Last gear and output shaft of a model servo. Datum: its axis and the underside of its teeth, z up, mm.
- Driving pinion: 12 teeth, module 0.4, 20°, shifted +0.4, centres 11.0, toothed over z −0.1 to 4.9.
- Upper bearing: bore 6, z 7.7–11.2, slides on.
- Lower bearing: outer ring 13×3.5 turns with this part, z −2.0 to 1.5, round a fixed post.
- Customer's arm: 25-tooth spline 5.9, M3×8 screw, z 13.7–18.0.
- From z 1.7 up, a pressed-in plastic fork 3.0×3.84×4.2 with a gate stub on its back.
- Gears on the pinion's axis: Ø15.1 at z 4.9–7.4, Ø16.3 below z −2.4.
- Housing stop faces 102.6° either side of mid-travel, radius 6.7–8.7, z 4.7–7.6, must end travel at ±90°. Mid-travel is the direction straight away from the driving pinion.

Stall is 3.1 N·m with 155 N sideways at z 18. Ratio 43:12; 30,000 a year.

Stall puts 3.1 N·m / 8.6 mm = 360 N on the teeth, so this must be hardened steel. The stop tooth rises beside the gear teeth and would block a hob. I therefore mould the part in metal powder with teeth, spline and stop, then tap it, case-harden it and grind only the two bearing seats.

The wheel is divided for 43 teeth, 4.5 mm wide, shifted inward to suit the pinion. Three gaps under the stop are solid, as the pinion never reaches them. The stop spans 25.1°, which is twice the 12.6° between the stop faces and the end of travel.

The shaft is 6.6 mm thick below the journal. The neighbouring gear reaches to 3.47 mm from the axis, so 0.17 mm stays free. The journal is 5.992 mm, a sliding fit. The lower recess is 12.99 mm, a light press, inside a 15.2 mm hub that leaves 1.1 mm of wall.

The fork's pocket is 3.8 mm wide, 0.04 mm tight, with a well for the gate stub. The M3 thread is 8.5 mm deep, so the screw clamps any arm.

CAD program (CadQuery, mm):

```python
"""Output gear. Its z = 0 is the underside of the teeth; the constants ending in _Z or _TOP count from the servo's underside, 31.2 mm lower."""

import math
import cadquery as cq

DRAFT = 1.0
SIDES = (-1, 1)
LEAD_IN = 0.3
STAGE_1 = (0.3, 9, 53, 1.0)
STAGE_3 = (0.3, 12, 49, 2.5)
STAGE_4 = (0.4, 12, 43, 4.5)
PRESSURE_ANGLE, SHIFT = 20, 0.4  # pinions are shifted out and wheels in
OUTPUT_BACKLASH = 0.03  # only the wheels' teeth are thinned, enough for pins in moulded seats: the hobbed ones, and the moulded one of the output
END_PLAY, GEAR_GAP = 0.1, 0.4  # along the pins, and between wheels that pass each other


def wheel_d(stage):
    return stage[0] * (stage[2] + 2 - 2 * SHIFT)


BUSH_FLANGE_T = 0.2
PINION_1_L = 3.2
PINION_3_L = 7.5
DECK_Z = 27.5
GEAR_1_Z = DECK_Z + BUSH_FLANGE_T + END_PLAY
WHEEL_2_Z = GEAR_1_Z + STAGE_1[3] + GEAR_GAP
PINION_3_Z = GEAR_1_Z + PINION_1_L + END_PLAY
TRAIN_TOP = PINION_3_Z + PINION_3_L
WHEEL_3_Z = TRAIN_TOP - STAGE_3[3]
OUTPUT_Z = WHEEL_3_Z - GEAR_GAP - STAGE_4[3]
COVER_BUSH_Z = TRAIN_TOP + END_PLAY + BUSH_FLANGE_T
SPLINE_TOP, SPLINE_L, SPLINE_D, SPLINE_ROOT_D, SPLINE_TEETH, SPLINE_LAND = 49.2, 5.4, 5.9, 5.3, 25, 0.14
SPLINE_CHAMFER = 0.4
ARM_SCREW_D = 3.0
ARM_SCREW_L = 8.0
ARM_THREAD_L, ARM_DRILL_D, ARM_DRILL_L = ARM_SCREW_L + 0.5, 2.5, 9.5  # the screw goes right home, so it clamps any arm
BEARING_BORE = 6.0
BEARING_D = 13.0
BEARING_W = 3.5
UPPER_BEARING_Z, SHAFT_D, SHAFT_FILLET = COVER_BUSH_Z, 6.6, 0.4
LOWER_BEARING_Z, OUTPUT_HUB_D = WHEEL_2_Z, 15.2  # the lower bearing sits in a hub that passes over the first wheel
RECESS_PRESS = 0.01
JOURNAL_PLAY = 0.008
JOURNAL_D = BEARING_BORE - JOURNAL_PLAY
RING_RECESS_D = BEARING_D - RECESS_PRESS
RELIEF_D, RELIEF_H = 11.0, 0.2  # keeps the floor of the lower bearing's recess off the inner ring
JOURNAL_Z = UPPER_BEARING_Z - END_PLAY
KEY_Z = LOWER_BEARING_Z + BEARING_W + RELIEF_H
POCKET_L = 3.4
POCKET_W = 3.8
POCKET_H = 4.2
POCKET_R = 0.2
GATE_ROOM_D, GATE_ROOM_H = 2.0, 0.6  # a well in the pocket's floor takes the vestige of the insert's gate
STOP_ANGLE = 3 * 360 / STAGE_4[2]
STOP_TOP_R = 8.5
WHEEL_CLEAR = 0.2


def polar(r, angle):
    return (r * math.cos(angle), r * math.sin(angle))


def half_tooth(r, module, teeth, shift, thinned):
    """Half the angle that an involute tooth spans at radius r."""
    alpha = math.radians(PRESSURE_ANGLE)
    here = math.acos(min(1.0, module * teeth / 2 * math.cos(alpha) / r))
    width = module * (math.pi / 2 + 2 * shift * math.tan(alpha)) - thinned
    return width / (module * teeth) + math.tan(alpha) - alpha - math.tan(here) + here


def toothed(module, teeth, shift, thinned):
    """An involute outline with one tooth on +x and rounded roots."""
    pitch = module * teeth / 2
    tip = pitch + module * (1 + shift)
    root = pitch - module * (1.25 - shift)
    foot = root + 0.2 * module
    radii = [foot + (tip - foot) * k / 5 for k in range(6)]
    spans = [half_tooth(r, module, teeth, shift, thinned) for r in radii]
    step = 2 * math.pi / teeth
    outline = cq.Workplane("XY").moveTo(*polar(foot, -spans[0]))
    for k in range(teeth):
        rise = [polar(r, k * step - s) for r, s in zip(radii, spans)]
        fall = [polar(r, k * step + s) for r, s in zip(radii, spans)][::-1]
        outline = (
            outline.spline(rise[1:], includeCurrent=True)
            .threePointArc(polar(tip, k * step), fall[0])
            .spline(fall[1:], includeCurrent=True)
            .threePointArc(polar(root, (k + 0.5) * step), polar(foot, (k + 1) * step - spans[0]))
        )
    return outline.close()


def spline_corners():
    """The serrations of the output, with a land at tip and root."""
    step, corners = 2 * math.pi / SPLINE_TEETH, []
    for k in range(SPLINE_TEETH):
        for middle, d in ((k, SPLINE_D), (k + 0.5, SPLINE_ROOT_D)):
            corners += [polar(d / 2, middle * step + side * SPLINE_LAND / d) for side in SIDES]
    return corners


def turned(points, angle=360):
    """A half section through (diameter, z) points, revolved from +x."""
    return cq.Workplane("XZ").polyline([(d / 2, z) for d, z in points]).close().revolve(angle, (0, 0), (0, 1))


def stop_sector(points):
    """A half section swept through the stop's angle, evenly to both sides of -x."""
    return turned(points, STOP_ANGLE).rotate((0, 0, 0), (0, 0, 1), 180 - STOP_ANGLE / 2)


face, top, tip_d = STAGE_4[3], SPLINE_TOP - OUTPUT_Z, wheel_d(STAGE_4)
journal_z, journal_top = JOURNAL_Z - OUTPUT_Z, top - SPLINE_L
hub_z, key_z = LOWER_BEARING_Z - OUTPUT_Z, KEY_Z - OUTPUT_Z

gear = (
    cq.Workplane("XY", origin=(0, 0, journal_top))
    .polyline(spline_corners())
    .close()
    .extrude(SPLINE_L)
    .intersect(turned([(0, 0), (SPLINE_D + 1, 0), (SPLINE_D + 1, top - SPLINE_CHAMFER - 0.5), (SPLINE_D - 2 * SPLINE_CHAMFER, top), (0, top)]))
)

# Wheel and shaft with the journal of the upper bearing
wheel = toothed(STAGE_4[0], STAGE_4[2], -SHIFT, OUTPUT_BACKLASH).extrude(face)
shaft = turned([(0, face), (SHAFT_D, face), (SHAFT_D, journal_z), (JOURNAL_D, journal_z), (JOURNAL_D, journal_top - LEAD_IN),
                (SPLINE_D + 0.02, journal_top), (0, journal_top)])
shaft_r = SHAFT_D / 2 + 0.1
gear = (
    gear.union(wheel)
    .union(shaft)
    .edges(cq.selectors.BoxSelector((-shaft_r, -shaft_r, face - 0.1), (shaft_r, shaft_r, face + 0.1), boundingbox=True))
    .fillet(SHAFT_FILLET)
)

# The stop tooth stands on a solid part of the rim, which never meets the pinion
gear = gear.union(stop_sector([(OUTPUT_HUB_D, 0), (tip_d, 0), (tip_d, face), (OUTPUT_HUB_D, face)]))
# It ends below the ground journal and slopes away under the bearing
gear = gear.union(stop_sector([(BEARING_BORE, face), (tip_d, face), (2 * STOP_TOP_R, journal_z), (BEARING_D + 2 * WHEEL_CLEAR, journal_z)]))

# Hub with the recess for the lower bearing, and the pocket of the drive insert
gear = gear.union(turned([(0, hub_z), (OUTPUT_HUB_D, hub_z), (OUTPUT_HUB_D, 0), (0, 0)]))
gear = gear.cut(turned([(0, hub_z), (RING_RECESS_D + LEAD_IN, hub_z), (RING_RECESS_D, hub_z + LEAD_IN), (RING_RECESS_D, hub_z + BEARING_W),
                        (RELIEF_D, hub_z + BEARING_W), (RELIEF_D, key_z), (0, key_z)]))
pocket = cq.Workplane("XY", origin=(0, 0, key_z)).rect(POCKET_L, POCKET_W).extrude(POCKET_H).edges("|Z").fillet(POCKET_R)
gate_z = key_z + POCKET_H
gate_top_d = GATE_ROOM_D - 2 * GATE_ROOM_H * math.tan(math.radians(DRAFT))
gate_room = turned([(0, gate_z), (GATE_ROOM_D, gate_z), (gate_top_d, gate_z + GATE_ROOM_H), (0, gate_z + GATE_ROOM_H)])
gear = (
    gear.cut(pocket)
    .cut(gate_room)
    .edges(cq.selectors.BoxSelector((-POCKET_L, -POCKET_W, key_z - 0.05), (POCKET_L, POCKET_W, key_z + 0.05), boundingbox=True))
    .chamfer(LEAD_IN)
)

# M3 for the arm screw
gear = gear.cut(turned([(0, top), (ARM_SCREW_D + 0.4, top), (ARM_SCREW_D, top - 0.2), (ARM_SCREW_D, top - ARM_THREAD_L), (ARM_DRILL_D, top - ARM_THREAD_L),
                        (ARM_DRILL_D, top - ARM_DRILL_L), (0, top - ARM_DRILL_L - 0.3 * ARM_DRILL_D)]))

result = gear
```
